An oven's hot chamber stands on two rails and is bolted down only at its front. Each rear leg must be kept from lifting when the oven is carried or tipped, yet must slide backwards about 1 mm as the chamber heats.

Each leg ends in a toe, a flat plate on the rail, 12 mm high and 4 mm thick from front to back. Measure from the toe's rear face and the rail's centre line. The toe reaches 14 mm to one side of that line and 26 mm to the other. On the longer side the leg rises from it, between 10 and 26 mm out. The rail is 40 mm wide and runs on for 61.5 mm behind the toe. It has M5 threads on its centre line, 20 and 37 mm behind the toe.

If the oven is turned over, each leg lifts with about 45 N. The toe may reach 180 °C. We need 2,400 a year, the same piece for left and right.

The leg has to be held down but not gripped, so this is a Z-shaped strip with a tongue over the toe. The tongue's underside is 12.5 mm above the rail, which leaves 0.5 mm over the toe. The upright stands 5 mm behind the toe, far more than the 1 mm of growth.

The strip is 16 mm wide and lies on the rail's centre line. It passes the rising leg with 2 mm to spare and, being symmetrical, fits both sides. The tongue covers the toe's full 4 mm and reaches 3 mm past it.

Galvanised sheet, 2 mm thick, is laser cut and folded twice; it needs no coating afterwards. The foot is 40 mm long with two 5.5 mm holes for M5 screws. The highest bending is at the front edge of the first screw's head: 45 N x 17 mm / 10.7 mm³ = 72 MPa, about half of what this steel bears.

CAD program (CadQuery, mm):

```python
"""Chamber bracket. Its tongue holds a rear leg down on the rail, and lets it slide as the hot chamber grows.
x = 0 is the rail's centre line and z = 0 its top; y runs to the rear from the middle of the upright, 6 mm behind the toe's rear face."""

import cadquery as cq

CLEAR = {3: 3.4, 4: 4.5, 5: 5.5, 6: 6.6, 8: 9, 10: 10.5, 12: 12.5, 16: 16.4, 20: 20.4}
TOE_H = 12
BRACKET_W, BRACKET_T, BRACKET_FOOT, BRACKET_TONGUE, BRACKET_PLAY = 16, 2, 40, 13, 0.5
BRACKET_FOOT_SCREWS = [(0, 14), (0, 31)]

t, high = BRACKET_T, TOE_H + BRACKET_PLAY + BRACKET_T / 2
r = t  # inside the bends

bracket = (
    cq.Workplane("YZ")
    .moveTo(BRACKET_FOOT, 0)
    .lineTo(t / 2 + r, 0)
    .tangentArcPoint((-t / 2, t + r), relative=False)
    .lineTo(-t / 2, high - t / 2 - r)
    .tangentArcPoint((-t / 2 - r, high - t / 2), relative=False)
    .lineTo(-BRACKET_TONGUE, high - t / 2)
    .lineTo(-BRACKET_TONGUE, high + t / 2)
    .lineTo(-t / 2 - r, high + t / 2)
    .tangentArcPoint((t / 2, high - t / 2 - r), relative=False)
    .lineTo(t / 2, t + r)
    .tangentArcPoint((t / 2 + r, t), relative=False)
    .lineTo(BRACKET_FOOT, t)
    .close()
    .extrude(BRACKET_W / 2, both=True)
)
screws = cq.Workplane("XY").pushPoints(BRACKET_FOOT_SCREWS).circle(CLEAR[5] / 2).extrude(t)

result = bracket.cut(screws)
```
